Design the conductor that takes 100 A continuously from the last cell of a battery to its main fuse. One end is bolted with M6 to the cell's pole; the other goes under an M8 bolt on a rigid insulator whose face lies 16.1 mm to the left, 58.8 mm up and 21 mm forward of the pole's. The cell can shift by about 1 mm in any direction as it swells and must not be pried at, a guard 15 to 16 mm ahead of the pole lets the conductor through only in a notch 26 mm wide that begins 4 mm above the pole's centre, and the lined cover is 42.9 mm ahead of the pole. It will be insulated between its joints, and 2,000 a year are needed.

For 100 A I take a section of 20 x 3 mm, which runs at 1.7 A/mm². In the slanted stretch that shifts it 16.1 mm sideways, the true width drops to about 17 mm, and the density rises to about 1.9.

A solid bar of that section would pass the cell's movement on to its pole. Ten loose foils of 0.3 mm bend with a hundredth of the stiffness, because stiffness goes with thickness cubed. They are laid up over a form, welded together at the two ends only, and tinned.

The shape adds to the give. Seventeen millimetres above the pole the bar turns forward through the notch, makes a loop 10 mm wide and 32 mm high inside, and comes back to the insulator's level. The loop's top is 35 mm ahead of the pole, which leaves room for insulation before the cover.

The ends run 12 mm past their holes, 6.6 mm for the pole and 9 mm for the fuse.

The model, in CadQuery:

```python
"""Positive bar."""

import cadquery as cq

THIN = 1.2
THICK = 3
CLEAR = {2.5: 2.7, 3: 3.4, 4: 4.5, 5: 5.5, 6: 6.6, 8: 9}  # clearance hole for each thread
DEPTH = 138
BACK_Y = DEPTH - THIN
CELL_T = 64
CELL_H = 82
COLUMNS = 8
POLE_PITCH = 240
POLE_H = 4
SEPARATOR_T = 0.5
SWELL_SET = 1.7
LINER_T = 1
PITCH = CELL_T + SEPARATOR_T + SWELL_SET  # of the cells, and of every link
CELL_XS = [PITCH * (k - (COLUMNS - 1) / 2) for k in range(COLUMNS)]
TIER_PITCH = POLE_PITCH + PITCH
TIER_ZS = [169, 169 + TIER_PITCH]
FLOOR_W = 472
FLOOR_Y = BACK_Y - THIN
FLOOR_LEDGE = 34
BED = (FLOOR_W - 2, FLOOR_LEDGE - 4, 4)
CELL_FOOT_Y = FLOOR_Y - BED[2] - LINER_T
CELL_TOP_Y = CELL_FOOT_Y - CELL_H
POLE_Y = CELL_TOP_Y - POLE_H
TOP_POLE_Z = TIER_ZS[1] + POLE_PITCH / 2
SHELF_D = 84
SHELF_FRONT = FLOOR_Y - SHELF_D
BAR_W, BAR_T, BAR_END = 20, 3, 12  # BAR_END: from a hole to the end
BAR_STEP = 17
LOOP_W = 10
LOOP_H = 32
FUSE_PITCH = 50.8
FUSE_X = 241
FUSE_Z = 654
FUSE_XS = [FUSE_X - FUSE_PITCH / 2, FUSE_X + FUSE_PITCH / 2]
INSULATOR_H = 25
CARRIER_Y = SHELF_FRONT - THICK  # face of the fuse plate
FUSE_Y = CARRIER_Y - INSULATOR_H

POSITIVE_BOLT = (FUSE_XS[0] - CELL_XS[-1], FUSE_Z - TOP_POLE_Z, POLE_Y - FUSE_Y, 8)


def fillet_bends(sheet, corners, radius):
    """Round the bends of a sheet that run along x through the given corners in y and z."""
    edges = [sheet.edges(cq.selectors.NearestToPointSelector((0, y, z))).val() for y, z in corners]
    return sheet.newObject(edges).fillet(radius)


def pole_bar(x, y, z, thread):
    """A looped bar from an end pole of the string, at the origin, to a bolt at x, y, z.

    Here y points up and z forward from the pole's face; in the constants above, Y runs to the rear and Z up.
    """
    half, tail, end, back = BAR_W / 2, -BAR_END, y + BAR_END, BAR_STEP + LOOP_W

    # the folded section, in y and z
    inner = [(BAR_STEP - BAR_T, BAR_T), (BAR_STEP, LOOP_H), (back, LOOP_H), (back + BAR_T, z + BAR_T)]
    outer = [(BAR_STEP, 0), (BAR_STEP - BAR_T, LOOP_H + BAR_T), (back + BAR_T, LOOP_H + BAR_T), (back, z)]
    sheet = (
        cq.Workplane("YZ")
        .polyline([
            (tail, 0), outer[0], inner[1], inner[2], outer[3], (end, z),
            (end, z + BAR_T), inner[3], outer[2], outer[1], inner[0], (tail, BAR_T),
        ])
        .close()
        .extrude(DEPTH, both=True)
    )
    sheet = fillet_bends(sheet, inner, BAR_T)
    sheet = fillet_bends(sheet, outer, 2 * BAR_T)

    # the plan, in x and y
    middle = [(0, tail), (0, BAR_STEP + BAR_T), (x, y - BAR_END), (x, end)]
    plan = (
        cq.Workplane("XY")
        .polyline([(u + half, v) for u, v in middle] + [(u - half, v) for u, v in reversed(middle)])
        .close()
        .extrude(DEPTH, both=True)
        .edges("|Z")
        .fillet(3)
    )

    pole_hole = cq.Workplane("XY").circle(CLEAR[6] / 2).extrude(DEPTH, both=True)
    bolt_hole = cq.Workplane("XY").center(x, y).circle(CLEAR[thread] / 2).extrude(DEPTH, both=True)
    return sheet.intersect(plan).cut(pole_hole).cut(bolt_hole)


result = pole_bar(*POSITIVE_BOLT)
```
